Design the socket that joins a drone's rear landing leg to the flange under its frame.

- Leg: aluminium tube, 25 mm outside, ending 12 mm short of the flange, measured along the leg.
- The leg's axis leans 23.7 degrees from square to the flange.
- An M5 bolt crosses leg and socket 40 mm from the flange, at right angles to the plane of that lean.
- The socket is joined to the flange for good; the leg must come out with hand tools.
- Worst landing: 1.4 kN along the leg.
- Mud, fertiliser and rain.
- 600 a year.

A piece of tube is already the right shape. I take 30 mm 6061 with a 2.3 mm wall; its 25.4 mm bore lets the leg slide in with 0.2 mm all round. One end is mitred at 23.7 degrees, so that it meets the flange along its whole edge and can be welded there. Welding softens 6061, so the joined pieces are brought back to T6 and then powder-coated. The bore and the bolt hole are plugged for that: powder lies up to about 0.1 mm thick, and on bore and leg together it would fill the 0.2 mm gap. The bare bore is greased before the leg goes in, so that fertiliser and rain don't seize it there.

The sleeve reaches 58 mm down the leg's axis. That leaves 18 mm beyond the bolt and 46 mm of overlap with the leg, so the overlap and not the bolt takes sideways knocks. The bolt hole is 5.2 mm. At 1.4 kN the bolt presses on the two walls with 1,400 / (2 x 5 x 2.3) = 61 MPa.

The part in CadQuery (millimetres):

```python
"""Rear leg sleeve."""

import math
import cadquery as cq

REAR_LEAN = 8
LOOP_LEAN = 9.5
LEG_BEND = 120
SLEEVE_D = 30
SLEEVE_WALL = 2.3
SLEEVE_LENGTH = 58
LEG_BOLT = 40


def sleeve_mitre():
    """The angle in degrees between the rear leg and the normal of its flange."""
    bend, loop, rear = (math.radians(a) for a in (LEG_BEND, LOOP_LEAN, REAR_LEAN))
    along = cq.Vector(-math.cos(bend), -math.sin(bend) * math.sin(loop), math.sin(bend) * math.cos(loop))
    up = cq.Vector(math.sin(rear), 0, math.cos(rear))
    return math.degrees(along.getAngle(up))


sleeve = (
    cq.Workplane("XY", origin=(0, 0, -20))
    .circle(SLEEVE_D / 2)
    .circle(SLEEVE_D / 2 - SLEEVE_WALL)
    .extrude(SLEEVE_LENGTH + 20)
)

# everything below the mitred end
below = (
    cq.Workplane("XY")
    .box(80, 80, 40, centered=(True, True, False))
    .translate((0, 0, -40))
    .rotate((0, 0, 0), (0, 1, 0), -sleeve_mitre())
)

bolt = cq.Workplane("XZ").center(0, LEG_BOLT).circle(5.2 / 2).extrude(20, both=True)

result = sleeve.cut(below).cut(bolt)
```
